A small servo motor turns a robot's forearm through two spur stages. This is the first gear, on the motor's own shaft; 1,000 a year.

Measured from the motor's mounting face, the 9 mm shaft has its shoulder at 4 mm and its end at 38 mm, with a flat 1 mm deep. The wheel it drives has 83 teeth, module 0.8, 20°, with a profile shift of −0.3. It lies between 22 and 32 mm, and the centre distance is 40.8 mm. The motor is fitted with its pinion in place, through a 22 mm bore.

The motor peaks at 1.7 Nm and runs at up to 2,150 rpm in both directions. The gear room is greased for life and closed, so nothing may creep along the shaft or come loose.

The centre distance gives 19 teeth, with a shift of +0.3 to match the wheel. The shift also helps here: it lifts the root circle from 13.2 to 13.7 mm, and leaves 2.3 mm of steel over the bore.

The tooth face is 12 mm wide and covers the 10 mm wheel with 1 mm to spare at each end. The tip circle of 17.3 mm passes the 22 mm bore.

A plain hub runs back from the teeth to the shaft's shoulder, which sets the position. At 13.5 mm it lies just under the root circle, so the hob can run out over it. The bore is ground 0.01 mm under the shaft's size and shrunk on. Over 29 mm of length that holds about 20 Nm, against 1.7 Nm. An M3 set screw on the flat is the second lock. It is bonded into its thread, so that it can't back out into the gears.

It is turned and hobbed from 16MnCr5 and case-hardened, for wear under reversing load. Its flanks are then ground.

The part in build123d (millimetres):

```python
"""Roll pinion."""

import math
from collections import namedtuple
from functools import cache
from build123d import *

Gear = namedtuple("Gear", "module teeth shift width backlash")
Motor = namedtuple("Motor", "side flange length spigot screw circle collar shaft nose grub box")
STOCK = 3
LEAD_IN = 0.5
SNUG = 0.01
FAST_PLAY = 0.03
ROLL_MOTOR_PINION = Gear(0.8, 19, 0.3, 12, FAST_PLAY)
ROLL_REACH = 33
SMALL = Motor(side=72, flange=8, length=186, spigot=50, screw=5, circle=82, collar=14, shaft=9, nose=38, grub=(3, 3), box=60)
COLLAR = 4
GRUB_REACH = 12


def polar(radius, angle, about=(0, 0)):
    return about[0] + radius * math.cos(math.radians(angle)), about[1] + radius * math.sin(math.radians(angle))


def tip(gear):
    return gear.module * (gear.teeth / 2 + 1 + gear.shift)


O = (0, 0)


def spun(profile):
    """A solid of revolution through (radius, z) or (radius, z, chamfer)."""
    points = []
    for before, corner, after in zip(profile[-1:] + profile, profile, profile[1:] + profile[:1]):
        here = Vector(corner[0], 0, corner[1])
        points += [here + (Vector(p[0], 0, p[1]) - here).normalized() * corner[2] for p in (before, after)] if len(corner) > 2 else [here]
    return Solid.revolve(Face(Wire.make_polygon(points)), 360, Axis.Z)


def turned(profile, at=(O,), on=Plane.XY, mode=Mode.ADD):
    solid = spun(profile)
    add([on * Pos(*p) * solid for p in at], mode=mode)


def stepped(start, *steps, bore=0, lead=LEAD_IN):
    """A shaft or ring from a level through steps (diameter, up to level), with lead-ins at both ends."""
    levels = [start] + [z for _, z in steps]
    skin = [p for (d, z), low in zip(steps, levels) for p in ((d / 2, low), (d / 2, z))]
    core = [(bore / 2, z, lead) if bore else (0, z) for z in (levels[-1], start)]
    turned([(*skin[0], lead), *skin[1:-1], (*skin[-1], lead), *core])


def bored(at, mouth, *steps, on=Plane.XY, lead=0):
    """Holes from a face through steps (diameter, down to level); what stands just proud of the face goes too."""
    way = 1 if steps[0][1] > mouth else -1
    r = steps[0][0] / 2
    rim = [(r + lead, mouth - way * STOCK), (r + lead, mouth), (r, mouth + way * lead)] if lead else [(r, mouth - way * STOCK)]
    wall = [p for (d, z), (after, _) in zip(steps, [*steps[1:], (0, 0)]) for p in ((d / 2, z), (after / 2, z))]
    turned([(0, mouth - way * STOCK), *rim, *wall], at, on, Mode.SUBTRACT)


def half_tooth(gear, radius, teeth):
    """Half the angle that an involute tooth of 20 degrees covers at a radius, less its backlash."""
    angle, pitch = math.radians(20), gear.module * teeth / 2
    here = math.acos(min(1, pitch * math.cos(angle) / radius))
    thick = gear.module * (math.pi / 2 + 2 * gear.shift * math.tan(angle)) - gear.backlash
    return math.degrees(thick / (2 * pitch) + math.tan(angle) - angle - math.tan(here) + here)


def teeth(gear, start):
    """Cuts spur teeth into a blank from a level upward; one tooth points along x."""
    root = tip(gear) - 2.25 * gear.module
    foot = max(root, gear.module * gear.teeth / 2 * math.cos(math.radians(20)))
    radii, step, edges = (foot, foot + 0.4 * (tip(gear) - foot), tip(gear) + 0.1), 360 / gear.teeth, []
    for k in range(gear.teeth):
        rise, fall = ([polar(r, k * step + s * half_tooth(gear, r, gear.teeth)) for r in (root, *radii)] for s in (-1, 1))
        edges += [Edge.make_three_point_arc(*rise[1:]), Edge.make_line(rise[3], fall[3]), Edge.make_three_point_arc(*fall[1:])]
        edges += [Edge.make_line(*flank[:2]) for flank in (rise, fall) if foot > root]
        edges.append(Edge.make_line(fall[0], polar(root, (k + 1) * step - half_tooth(gear, root, gear.teeth))))
    gaps = Face(Wire.make_circle(tip(gear) + 1), [Wire(edges)])
    extrude(Pos(0, 0, start) * gaps, gear.width, dir=(0, 0, 1), mode=Mode.SUBTRACT)


@cache
def make_roll_pinion():
    """Shrunk onto the motor's shaft, which runs right through it; a set screw bears on the flat.

    The motor's mounting face is z = 0, and the shaft points down, so distances from that face are negative here."""
    with BuildPart() as part:
        stepped(-ROLL_REACH, (2 * tip(ROLL_MOTOR_PINION), ROLL_MOTOR_PINION.width - ROLL_REACH), (13.5, -COLLAR), bore=SMALL.shaft - SNUG)
        bored([(0, -GRUB_REACH)], 7, (SMALL.grub[0], 0), on=Plane.YZ)
        teeth(ROLL_MOTOR_PINION, -ROLL_REACH)
    return part.part


result = make_roll_pinion()
```
